A 50 kg aircraft that lands upright stands on two of these, one ahead of the other. Each carries a left and a right foot and is also the only spring.

- Datum: the flat belly, on the centreline. Two M6 bolts at 36 mm to each side; the belly is backed for at least 50 mm to each side.
- The belly stands 268 mm above the ground.
- Rubber feet, 40 x 30 mm and 12 high, are each held by two M4 screws 16 mm apart along the aircraft.
- Feet at least 300 mm from the centreline, against tipping.
- Worst touchdown, 1 m/s: 250 N on each foot of the rear one. It may then sag 80 mm at most, or a propeller nears the ground.
- Outdoors, on stones and wet grass.
- 200 a year; to be changed with hand tools.

Spring and strength pull against each other here: thin legs soften the landing but sag too far. I bend one strip of 7075-T6, 6 mm thick, into a bow with 61° legs and feet 359 mm from the centre.

Under the belly the strip is 58 mm wide. At the bolt holes, 250 N x 309 mm over 51.4 x 6² / 6 gives at most 251 MPa, half the yield of about 500. Further out it narrows to 46 mm, and each leg tapers to 32 mm.

Toward the foot the bending falls off, so I mill the legs' inner faces from 6 down to 4 mm. At the ankle the stress is still about 140 MPa: the metal works fairly evenly, weighs less and springs more. With its middle held flat, I calculate 63 mm of sag at 250 N. But the bolts sit only 14 mm inside the edge of the backing, and each would have to pull 5.5 kN to hold it so. I can't count on that: if the strip bows between those edges, it adds up to 16 mm. That makes 79 mm at worst, only 1 mm within the limit. Ankles of 3.5 mm would let it sag 83 mm, which is 3 mm too much.

The knees have a 90 mm inside radius, wide enough to roll this hard alloy; the toes' 36 mm is tight for it and needs a trial on the brake. Two M6 bolts release the whole bow, and paint protects it.

The part in CadQuery (millimetres):

```python
"""Landing bow."""

import math
import cadquery as cq

HANDS = (-1, 1)
BOND = 0.15  # gap between the belly and the bow, which is bolted on and not glued
BELLY_Z = 268
BOW_Z = BELLY_Z - BOND
BOW_T, BOW_W, BOW_TOE_W = 6, 46, 32
BOW_ROOT_W, BOW_ROOT = 58, (70, 120)  # wider under the belly, and where that runs out
BOW_THIN = (5.7, 5, 4)  # each leg is milled thinner on its inner face: amid the knee, below it, and at the ankle
BOW_FLAT, BOW_R, BOW_ANGLE, TOE_R, TOE = 128, 90, 61, 36, 25
LEG_BOLT_Y = 36
FOOT = (40, 30, 12)
FOOT_SCREWS, FOOT_INSET = (-8, 8), 10


def bow_lengths():
    """The straight length of a leg, and the y at which its toe begins."""
    a, big, small = math.radians(BOW_ANGLE), BOW_R + BOW_T / 2, TOE_R + BOW_T / 2
    leg = (BOW_Z - BOW_T - FOOT[2] - (big + small) * (1 - math.cos(a))) / math.sin(a)
    return leg, BOW_FLAT + (big + small) * math.sin(a) + leg * math.cos(a)


def bow_sides():
    """Knee and heel as (y, z): three points of each one's upper face, then three of its lower. The leg's taper runs out in the heel."""
    a, toe, drop = math.radians(BOW_ANGLE), bow_lengths()[1], BOW_Z - FOOT[2]
    big, small = BOW_R + BOW_T, TOE_R + BOW_T
    run_out = a - math.acos((TOE_R + BOW_THIN[2]) / small)
    knee = [(BOW_FLAT + (big - t) * math.sin(a * f), (big - t) * math.cos(a * f) - big)
            for depths in ((0, 0, 0), (BOW_T, *BOW_THIN[:2])) for t, f in zip(depths, (0, 0.5, 1))]
    heel = [(toe - r * math.sin(turn * f), small - drop - r * math.cos(turn * f))
            for r, turn in ((TOE_R, a), (small, run_out)) for f in (1, 0.5, 0)]
    return knee, heel


def make_landing_bow():
    """z = 0 is the belly."""
    (leg, toe), (knee, heel) = bow_lengths(), bow_sides()
    a, drop = math.radians(BOW_ANGLE), BOW_Z - FOOT[2]
    bow = (
        cq.Workplane("YZ")
        .moveTo(0, 0)
        .lineTo(*knee[0])
        .threePointArc(knee[1], knee[2])
        .lineTo(*heel[0])
        .threePointArc(heel[1], heel[2])
        .lineTo(toe + TOE, BOW_T - drop)
        .lineTo(toe + TOE, -drop)
        .lineTo(*heel[5])
        .threePointArc(heel[4], heel[3])
        .lineTo(*knee[5])
        .threePointArc(knee[4], knee[3])
        .lineTo(0, -BOW_T)
        .close()
        .extrude(BOW_W / 2, both=True)
    )

    edge = [(BOW_ROOT_W / 2, 0), (BOW_ROOT_W / 2, BOW_ROOT[0]), (BOW_W / 2, BOW_ROOT[1])]
    root = (
        cq.Workplane("XY", origin=(0, 0, -BOW_T))
        .polyline(edge + [(-x, y) for x, y in edge[::-1]])
        .close()
        .extrude(BOW_T)
    )
    bow = bow.union(root)

    shin = cq.Plane(origin=(0, *knee[2]), xDir=(1, 0, 0), normal=(0, math.sin(a), math.cos(a)))
    for hand in HANDS:
        side = (
            cq.Workplane(shin)
            .polyline([(hand * BOW_W / 2, 0), (hand * BOW_TOE_W / 2, leg), (hand * BOW_TOE_W / 2, leg + 90),
                       (hand * BOW_W, leg + 90), (hand * BOW_W, 0)])
            .close()
            .extrude(60, both=True)
        )
        bow = bow.cut(side)

    leg_bolt = cq.Workplane("XY", origin=(0, LEG_BOLT_Y, 1)).circle(6.6 / 2).extrude(-11)
    foot_screws = (
        cq.Workplane("XY", origin=(0, toe + TOE - FOOT_INSET, -1 - drop))
        .pushPoints([(x, 0) for x in FOOT_SCREWS])
        .circle(4.5 / 2)
        .extrude(11)
    )
    return bow.cut(leg_bolt).cut(foot_screws).mirror("XZ", union=True)


result = make_landing_bow()
```
